- Holds a solenoid valve lying on its side above a sheet-steel floor, by its end face only.
- Valve axis: 23 mm above the floor. The end face has two M5 threads on a 15.7 mm radius, diagonally opposite at 45°.
- A pipe union with a 14 mm hexagon sticks out of the middle of that face. It is tightened before the valve is mounted.
- Floor: two upright M4 studs, 11.8 mm in front of the end face and 11 mm each side of the axis.
- Load: valve and fittings weigh 0.65 kg, centred about 40 mm behind the face; allow 5 g in handling.
- Damp air inside a bar appliance.
- 2,000 a year.

The valve hangs out from one face, so the bracket is a simple angle: an upright against the front of the end face and a foot running forward under the union to the studs. One fold in laser-cut stainless 304 makes it, with no welding.

At 5 g the valve bends the upright with 0.65 x 49 x 40, about 1.3 Nm. Across the full 36 mm of 2.28 mm sheet, at the fold, that is 41 MPa. The eye leaves only 18 mm of the width; with the whole moment taken there it is 82 MPa, against a yield of about 205 MPa for 304.

The union's hexagon is 16.2 mm over its corners, so an Ø18 mm eye lets the bracket slip over it once it is tight. The two Ø5.5 mm screw holes keep 4 mm of metal to the eye, and the lower one stays 4.5 mm clear of the fold. The stud holes are Ø5 mm for M4, which takes up the scatter of the fold.

The part in OpenSCAD (millimetres):

```openscad
/* Valve bracket. */

$fn = 96;

T = 1.52;        // 16 gauge
THICK_T = 2.28;  // 13 gauge
CORNER_R = 3;
M4_CLEAR = 5;
M5_CLEAR = 5.5;
FOOT_H = 4;
DECK_Z = FOOT_H + T;
TOE = 16;
STUD_OUT = 9.5;
VALVE_Z = 28.5;
VALVE_SCREW_R = 15.7;
BRACKET_W = 36;
BRACKET_H = 42;
BRACKET_EYE = 18;
BRACKET_STUD_Y = 11;
eps = 0.01;

function arc(center, r, from, to, steps = $fn / 4) =
    [for (i = [0:steps]) let (a = from + (to - from) * i / steps) center + r * [cos(a), sin(a)]];

function ring(radius, start, count = 3) =
    [for (i = [0:count - 1]) let (a = start + i * 360 / count) radius * [cos(a), sin(a)]];

BEND_CENTER = [-2 * THICK_T, 2 * THICK_T];
BRACKET_PROFILE = concat(
    [[-THICK_T - TOE, 0]],
    arc(BEND_CENTER, 2 * THICK_T, -90, 0),
    [[0, BRACKET_H], [-THICK_T, BRACKET_H]],
    arc(BEND_CENTER, THICK_T, 0, -90),
    [[-THICK_T - TOE, THICK_T]]
);

VALVE_SCREWS = ring(VALVE_SCREW_R, 45, 2);

// Rounds off a corner at the origin, with the sheet towards -x and -y
module corner_cutter() {
    linear_extrude(THICK_T + 2 * eps)
        translate([-CORNER_R, -CORNER_R])
            difference() {
                square(CORNER_R + eps);
                circle(CORNER_R);
            }
}

// A strip of sheet, bent with an inside radius of one thickness
module bracket() {
    difference() {
        rotate([90, 0, 0])
            linear_extrude(BRACKET_W, center = true)
                polygon(BRACKET_PROFILE);

        for (side = [0, 1])
            mirror([0, side, 0]) {
                translate([-THICK_T - TOE, BRACKET_W / 2, -eps])
                    mirror([1, 0, 0])
                        corner_cutter();
                translate([-THICK_T - eps, BRACKET_W / 2, BRACKET_H])
                    rotate([90, 0, 90])
                        corner_cutter();
            }
    }
}

module stud_holes() {
    for (y = [-BRACKET_STUD_Y, BRACKET_STUD_Y])
        translate([-THICK_T - STUD_OUT, y, -eps])
            cylinder(d = M4_CLEAR, h = THICK_T + 2 * eps);
}

module valve_holes() {
    translate([-THICK_T - eps, 0, VALVE_Z - DECK_Z])
        rotate([90, 0, 90])
            linear_extrude(THICK_T + 2 * eps) {
                circle(d = BRACKET_EYE);
                for (p = VALVE_SCREWS)
                    translate(p)
                        circle(d = M5_CLEAR);
            }
}

difference() {
    bracket();
    stud_holes();
    valve_holes();
}
```
